Two equal halves, mouth to mouth, make a ring-shaped air cushion round a robot's forearm, which people hug and which senses their touch by its pressure. This is one half; heights are from the plane where they meet.
- The halves join airtight at the rim. The rim also carries the robot's loose cover, 360 mm across inside.
- In the middle it goes over a thread 88 mm across and lies on a flat face at height 24. A nut presses it on an O-ring of 96 mm bore. The nut's brim, 2 mm thick, reaches a radius of 71 mm.
- Beyond height 72 it would foul the bent elbow.
- A hand should sink in at least 50 mm before it meets the brim.
- The pressure sensor reads up to 34.5 kPa.
- Four halves a year.

A flat disc would have to stretch into shape and would pull at its clamp. I form the half to its filled shape from soft PVC film, which seals to itself with heat. Four a year need only a simple tool.

The rim is 360 mm across, with a flat land of about 8 mm for the seal. Inside it the wall rises to height 65, leaning in by 3.5 mm so that it comes off the tool. Then the film turns over in a wide bend and dips to the clamping face at height 24. That face is flat out to a radius of about 71.5 mm, so the whole brim lies on it. From brim to wall there are about 97 mm of air.

The finished film is 0.5 mm. At the end of the sensor's range the wall would see 0.0345 × 169 / 0.5 = 12 MPa, close to what soft PVC bears. The cushion must therefore be filled and used far below that.

The part in build123d (millimetres):

```python
"""Large membrane."""

from build123d import *

DECK_Z = 120  # the arm's foot stands here
BASE_RISE = 159
UPPER_ARM = 264
SHOULDER_Z = DECK_Z + BASE_RISE
ELBOW_Z = SHOULDER_Z + UPPER_ARM
ROLL_Z = ELBOW_Z + 195  # disc of the forearm module


class Large:
    """Faces of the 54 mm servo modules, and what is bolted to them."""
    side, corner, disc, circle, pilot, across = 54, 4, 48, 42, 30, 18
    floor, flange, hub, window = 6, 50, 34, 25


LEN_100 = 108
MEMBRANE_T, MEMBRANE_DRAFT = 0.5, 3.5
MEMBRANE_SEAL = 8


class LargeBladder:
    d, h, z, module, length, disc_z = 360, 130, ELBOW_Z + 92, Large, LEN_100, ROLL_Z
    thread, rim, half, cap, oring, port, way = 88, 108, 24, 9, 96, 36.5, (28, 10.5)  # core
    brim, shoulder, bends = 71, 104, (3, 32, 48, 3)


def film_section(points, bends, thickness):
    """The section of a film whose inside follows the points."""
    with BuildSketch(Plane.XZ) as sketch:
        with BuildLine():
            FilletPolyline(*points, radius=bends)
            offset(amount=thickness, side=Side.RIGHT)
        make_face()
    return sketch.sketch


def membrane_line(b):
    """The inside of a filled membrane, from its sealed rim to its centre hole."""
    r, top = b.d / 2, b.h / 2 - MEMBRANE_T
    wall = r - MEMBRANE_SEAL - b.bends[-1]
    return [(r, 0), (wall, 0), (wall - MEMBRANE_DRAFT, top), (b.shoulder, top), (b.brim + 2, b.half), (b.thread / 2, b.half)], b.bends[::-1]


b = LargeBladder

with BuildPart() as membrane:
    revolve(film_section(*membrane_line(b), MEMBRANE_T), Axis.Z)

result = membrane.part
```
